Drives a hollow shaft inside a robot's forearm. Datum: inner wall of the belt room; z points into the room.
- Two ball bearings, 40 × 52 × 7 mm, at z = −24 to −17 and −11 to −4. The part comes in from the tail with them on it, and whatever lies ahead of them must pass a 49 mm opening.
- Belt: HTD 5M, 325 mm long, 9 mm wide, centred at z = 12. It runs to a flanged 28-tooth pulley 95 mm away and slides on from the room.
- The shaft plugs in from the room up to z = 2: involute spline, 36 teeth, module 0.5, 25°.
- A coupling, 25 mm across, turns at its own speed on the same axis, up to z = −3.
- Peak torque 2.1 Nm, up to 3,900 rpm.
- 400 a year.

Belt length and centre distance leave 26 teeth. Their tips measure 40.2 mm, so they pass the 49 mm opening, and journal and teeth can be one piece, turned on one axis.

From the tail come a 40 mm journal, 20 mm long for both bearings and the gap between them, a 44 mm shoulder that the front bearing's inner ring meets, and the teeth. The belt grooves run from z = 6 to 18 and are open at the end. The belt slides on there, and the motor's flanged pulley guides it.

A 28 mm bore from the tail to z = 2 clears the coupling by 1.5 mm all round and leaves 6 mm of wall under the bearings. Beyond it, 16 mm of broached spline takes the shaft.

Peak belt pull is 2.1 Nm / 20.7 mm = 101 N, light work for C45 steel. It is turned from bar, then milled and broached.

The part in CadQuery (millimetres):

```python
"""A5 pulley."""

import math
import cadquery as cq

PRESS = 0.01
BELT_BOX_WALL = 10
HUB_SUNK = 4
HUB_STACK = 20
HUB_L = HUB_SUNK + HUB_STACK
BELT_PITCH = 5
GROOVE_R, GROOVE_DEPTH, GROOVE_FLARE, TOOTH_R = 1.6, 2.2, 6, 0.5  # HTD 5M, ISO 13050
SHAFT_PULLEY_Z = 26
PULLEY_L = 16
TEETH_W = 12
MOTOR_SHOULDER = 12
HUB_END, COUPLING_ROOM = MOTOR_SHOULDER + PULLEY_L - BELT_BOX_WALL, (28, HUB_L + 2)
SPLINE_M = 0.5
SPLINE_ANGLE = 25
A5_SPLINE = 36
BEARINGS = {"6808": (40, 44.2, 52, 7)}


def spline_bore(teeth):
    return SPLINE_M * (teeth - 2)


def spline_major(teeth):
    return SPLINE_M * (teeth + 2)


def spline_flanks(teeth):
    """Three points on each flank, in turn round the hub's gaps."""
    pitch, pressure = SPLINE_M * teeth / 2, math.radians(SPLINE_ANGLE)
    low, high = spline_bore(teeth) / 2 - 0.1, spline_major(teeth) / 2 + 0.1

    def involute(a):
        return math.tan(a) - a

    def half(r):
        return math.pi * SPLINE_M / 2 / (2 * pitch) + involute(pressure) - involute(math.acos(pitch * math.cos(pressure) / r))

    flanks = []
    for k in range(teeth):
        for side in (-1, 1):
            radii = (high, (low + high) / 2, low)[::side]
            angles = [math.tau * k / teeth + side * half(r) for r in radii]
            flanks.append([(r * math.cos(a), r * math.sin(a)) for r, a in zip(radii, angles)])
    return flanks


def broach(teeth, z, length):
    flanks = spline_flanks(teeth)
    section = cq.Workplane("XY", origin=(0, 0, z)).moveTo(*flanks[-1][-1])
    for start, middle, end in flanks:
        section = section.lineTo(*start).threePointArc(middle, end)
    return section.close().extrude(length)


def tip_radius(teeth):
    return round(teeth * BELT_PITCH / math.pi / 2 - 0.57, 2)


def a5_pulley_profile():
    """Coupling room, journal, shoulder, toothed rim and bore, as (radius, z)."""
    bore, split, *_ = BEARINGS["6808"]
    journal, shoulder = (bore + PRESS) / 2, split / 2 - 0.1
    rim, r = tip_radius(SHAFT_PULLEY_Z), spline_bore(A5_SPLINE) / 2
    room, depth = COUPLING_ROOM
    return [
        (r, depth - HUB_L),
        (room / 2, depth - HUB_L),
        (room / 2, -HUB_L + 0.5),
        (room / 2 + 0.5, -HUB_L),
        (journal - 0.4, -HUB_L),
        (journal, -HUB_L + 0.4),
        (journal, -HUB_SUNK),
        (shoulder, -HUB_SUNK),
        (shoulder, 3),
        (rim, 3),
        (rim, HUB_END - 0.3),
        (rim - 0.3, HUB_END),
        (r + 0.8, HUB_END),
        (r, HUB_END - 0.8),
    ]


def groove_side(teeth):
    """One side of the belt groove on +x, from its floor: ends of the root arc, of the flank and of the tip's rounding."""
    tip, flare = tip_radius(teeth), math.radians(GROOVE_FLARE)
    along = cq.Vector(math.cos(flare), math.sin(flare))
    across = cq.Vector(-math.sin(flare), math.cos(flare))
    foot = cq.Vector(tip - GROOVE_DEPTH + GROOVE_R, 0) + across * GROOVE_R
    start = foot + across * TOOTH_R
    flank = math.sqrt((tip - TOOTH_R) ** 2 - start.dot(across) ** 2) - start.dot(along)
    points = [cq.Vector(tip - GROOVE_DEPTH, 0), foot, foot + along * flank, (start + along * flank).normalized() * tip]
    return [(p.x, p.y) for p in points]


def grooves(teeth, z, depth):
    floor, foot, shoulder, tip = groove_side(teeth)
    groove = (
        cq.Workplane("XY", origin=(0, 0, z))
        .moveTo(tip[0], -tip[1])
        .radiusArc((shoulder[0], -shoulder[1]), -TOOTH_R)
        .lineTo(foot[0], -foot[1])
        .threePointArc(floor, foot)
        .lineTo(*shoulder)
        .radiusArc(tip, -TOOTH_R)
        .lineTo(tip[0] + 1, tip[1])
        .lineTo(tip[0] + 1, -tip[1])
        .close()
        .extrude(-depth)
        .val()
    )
    return cq.Workplane("XY").polarArray(0, 0, 360, teeth).eachpoint(lambda at: groove.moved(at))


result = (
    cq.Workplane("XZ")
    .polyline(a5_pulley_profile())
    .close()
    .revolve(360, (0, 0, 0), (0, 1, 0))
    .cut(grooves(SHAFT_PULLEY_Z, HUB_END, TEETH_W))
    .cut(broach(A5_SPLINE, -HUB_L, HUB_L + HUB_END))
)
```
